Shell for a robot's three big joints, and the arm's visible skin; adjoining pieces are 116 mm across. Datum: output axis, z = 0 at the running seam. A side branch, axis at z = 74, ends at x = 67.

Inside, from z = 0:
- turning flange, 107 mm across, to z = 4; its eight M4 heads (99 mm circle) reach z = 8
- X-ring, 1.5 mm cord, round that flange's rim from z = 1 to 2.5, to keep out dust and spray
- seal 72 × 7, from z = 6
- bearing ring, 90 mm, from z = 14, held by twelve M4 on 81
- gear seat, 97 mm, clocked by a 3 mm pin at radius 48.5
- motor case, 97 mm, to z = 97.5, shedding 15 W
- cap at z = 134: 98.9 mm spigot, four M3 on 105

The branch takes the next link: 85.95 mm spigot, eight M4 on 99, one 4 mm dowel.

The flange screws must be reachable from the cap's end with everything fitted. 200 N m torque, 190 N m tilting. IP54. 900 a year.

The hollow wants to be wider than its openings: 108 mm inside against 99 at the cap. A steel core couldn't come out of that, but a sand core can, and 900 a year suits sand casting. The material is A356, with 4 mm general walls, 3 mm inside radii and a 6 mm blend where branch meets barrel.

Machining then puts seal seat, bearing register and cap bore on one axis. The register is 5 mm deep and centres the 90 mm ring. A web below it takes the twelve M4 threads.

Heat sets the waist: from z = 72 to 92 the bore narrows to 97.2 mm, 0.1 mm off the motor case, for thermal paste. The branch's hollow takes away the half of the waist on its side. Between the slots some 12 cm² is left, and through 0.1 mm of paste at 1 W/m K the 15 W costs little over 1 °C there. Eight arc slots, in line with the flange screws, cut through the web's rim and the cap's rim, four of them through the waist too, so screw and driver pass straight down. The branch's face is 10 mm thick for its M4 threads and dowel.

CAD program (CadQuery, mm):

```python
"""Large housing."""

import math
import cadquery as cq

PITCH = {2: 0.4, 2.5: 0.45, 3: 0.5, 4: 0.7, 5: 0.8, 6: 1, 8: 1.25}
HEAD = {2.5: (4.5, 2), 3: (5.5, 2.5), 4: (7, 3), 5: (8.5, 4), 6: (10, 5), 8: (13, 6)}  # ISO 4762: head, key
SLIDE = 0.02
DOWEL_FIT = 0.02
LEAD = 0.5  # lead-in chamfer
SEAM = 0.5  # running gap between two links
CAST_R = 3  # inside corners of the castings
SEAM_GAP = 1.3
SEAM_SEAT = 2.5
WAY_PLAY = 0.25  # round a flange screw's head, on its way down from the cap's end
PASTE = 0.1  # thermal paste between motor case and housing
DOWEL_ANGLE = 180
SEAT_PIN = 3

# z runs from the seam at the output to the cap, x along the branch
# a bolt circle: diameter, holes, first angle
d, out, back, branch, blend, taper = 116, 74, 63, 67, 6, 1
cap_t, cap, cap_screw, cap_length = 3, (105, 4, 45), 3, 8
wall, register_h, rim_d, rim_h, land_from, land_h = 4, 5, 99, 10, 72, 20  # housing inside
way_start, way_slack, way_w, flute_d, pin_angle = 22.5, 6, 8, 12, 0  # the flange screws' ways, and the seat's pin between two of them
pilot_d, mount, mount_screw, mount_t, dowel = 86, (99, 8, 22.5), 4, 10, 4  # the face that one link gives the next
flange_d, land, web_z, web_d, seal_d, seal_w = 107, 4, 5, 90, 72, 7  # output flange and lip seal
roller_d, race, race_screw = 90, (81, 12, 15), 4  # output bearing
case_d = 97  # motor

top = out + back - cap_t
cap_thread = cap_length - cap_t + 1
roller_z = web_z + seal_w + 2
relief_z = land + mount_screw + 1
shelf_z = roller_z + register_h
land_d = case_d + 2 * PASTE
land_top = land_from + land_h
way_in = (mount[0] - HEAD[mount_screw][0]) / 2 - WAY_PLAY
way_out = (mount[0] + HEAD[mount_screw][0]) / 2 + WAY_PLAY


def polar(r, angle):
    return r * math.cos(math.radians(angle)), r * math.sin(math.radians(angle))


def spots(ring):
    circle, count, start = ring
    return [polar(circle / 2, start + 360 * k / count) for k in range(count)]


def level(z):
    return cq.Workplane("XY", origin=(0, 0, z))


def branch_face():
    """The end of a housing's branch: z points out of it, x toward the housing's output."""
    return cq.Workplane(cq.Plane(origin=(branch, 0, out), xDir=(0, 0, -1), normal=(1, 0, 0)))


def holes(face, places, size, depth):
    """Holes that go down from a face."""
    return face.pushPoints(places).circle(size / 2).extrude(-depth)


def screw_ways(r, width, z0, z1):
    """Arc slots, one over each flange screw: down these the screws and their driver pass the closed gear and motor."""
    inner, outer = r - width / 2, r + width / 2
    ways = level(z0)
    for k in range(mount[1]):
        angle = way_start + 360 * k / mount[1]
        start, end = angle - way_slack, angle + way_slack
        ways = (
            ways.moveTo(*polar(inner, start))
            .threePointArc(polar(inner, angle), polar(inner, end))
            .tangentArcPoint(polar(outer, end), relative=False)
            .threePointArc(polar(outer, angle), polar(outer, start))
            .tangentArcPoint(polar(inner, start), relative=False)
            .close()
        )
    return ways.extrude(z1 - z0)


# The T: a barrel and a slightly flared branch, blended.
flared = cq.Solid.makeCone(d / 2 - taper, d / 2, branch, cq.Vector(0, 0, out), cq.Vector(1, 0, 0))
skin = (
    cq.Workplane("XY")
    .cylinder(3 * d, d / 2)
    .rotate((0, 0, 0), (0, 0, 1), 180)
    .translate((0, 0, out))
    .union(cq.Workplane(obj=flared))
    .edges("%BSPLINE")
    .fillet(blend)
    .intersect(level(SEAM).box(4 * d, 4 * d, top - SEAM, centered=(True, True, False)))
)

# The hollow that the core leaves in barrel and branch. Its waist is the land through which the stator's heat goes to the skin.
room_r, waist_r = d / 2 - wall, land_d / 2 - 0.5
barrel_room = (
    cq.Workplane("XZ")
    .polyline([
        (0, shelf_z), (room_r, shelf_z), (room_r, land_from), (waist_r, land_from),
        (waist_r, land_top), (room_r, land_top), (room_r, top - rim_h), (0, top - rim_h),
    ])
    .close()
    .revolve(360, (0, 0), (0, 1))
    .edges("%CIRCLE")
    .edges(cq.selectors.RadiusNthSelector(-1))
    .fillet(CAST_R)
)
room = (
    cq.Workplane("YZ", origin=(0, 0, out))
    .circle(room_r - taper)
    .extrude(branch - mount_t)
    .faces(">X")
    .edges()
    .fillet(CAST_R)
    .union(barrel_room)
)

# What is machined in the barrel: the seam ring's seat, mouth, web with the seal's seat, register of the output bearing, the motor's land, rim.
mouth, seam, register = flange_d / 2 + 0.5, flange_d / 2 + SEAM_GAP, (roller_d + SLIDE) / 2
bore = (
    cq.Workplane("XZ")
    .polyline([
        (0, 0), (seam + 0.3, 0), (seam + 0.3, SEAM), (seam, SEAM + 0.3), (seam, SEAM_SEAT), (mouth, SEAM_SEAT), (mouth, relief_z),
        (web_d / 2, relief_z), (web_d / 2, web_z), (seal_d / 2 - 2, web_z), (seal_d / 2 - 2, web_z + 1), (seal_d / 2, web_z + 1),
        (seal_d / 2, roller_z - LEAD), (seal_d / 2 + LEAD, roller_z),
        (register, roller_z), (register, shelf_z - LEAD), (register + LEAD, shelf_z),
        (land_d / 2, shelf_z), (land_d / 2, land_top - LEAD), (land_d / 2 + LEAD, land_top),
        (land_d / 2 + LEAD, land_top + CAST_R), (rim_d / 2, top - rim_h - CAST_R),
        (rim_d / 2, top - LEAD), (rim_d / 2 + LEAD, top), (0, top),
    ])
    .close()
    .revolve(360, (0, 0), (0, 1))
)

pilot_lead = cq.Solid.makeCone(
    pilot_d / 2, pilot_d / 2 + LEAD, LEAD, cq.Vector(branch - LEAD, 0, out), cq.Vector(1, 0, 0))

part = (
    skin.cut(room)
    .cut(bore)
    .cut(branch_face().circle(pilot_d / 2).extrude(-mount_t))
    .cut(cq.Workplane(obj=pilot_lead))
    # Threads and dowel hole of the face that takes a joint's output flange.
    .cut(holes(branch_face(), spots(mount), mount_screw, mount_t + CAST_R))
    .cut(holes(branch_face(), [polar(mount[0] / 2, DOWEL_ANGLE)], dowel - DOWEL_FIT, mount_t + CAST_R))
    .cut(holes(level(roller_z), spots(race), race_screw, roller_z))
    # The pin that clocks the gear seat, and with it motor and board.
    .cut(holes(level(shelf_z + CAST_R), [polar(case_d / 2, pin_angle)], SEAT_PIN - DOWEL_FIT, shelf_z + CAST_R - relief_z))
    # Blind threads, with the tap drill's run-out under them.
    .cut(holes(level(top), spots(cap), cap_screw, cap_thread))
    .cut(holes(level(top), spots(cap), cap_screw - PITCH[cap_screw], cap_thread + 1.6 * PITCH[cap_screw]))
    .cut(screw_ways(way_in + way_w / 2, way_w, relief_z, shelf_z + CAST_R))
    .cut(screw_ways(way_out - flute_d / 2, flute_d, land_from - CAST_R, top))
)

result = part
```
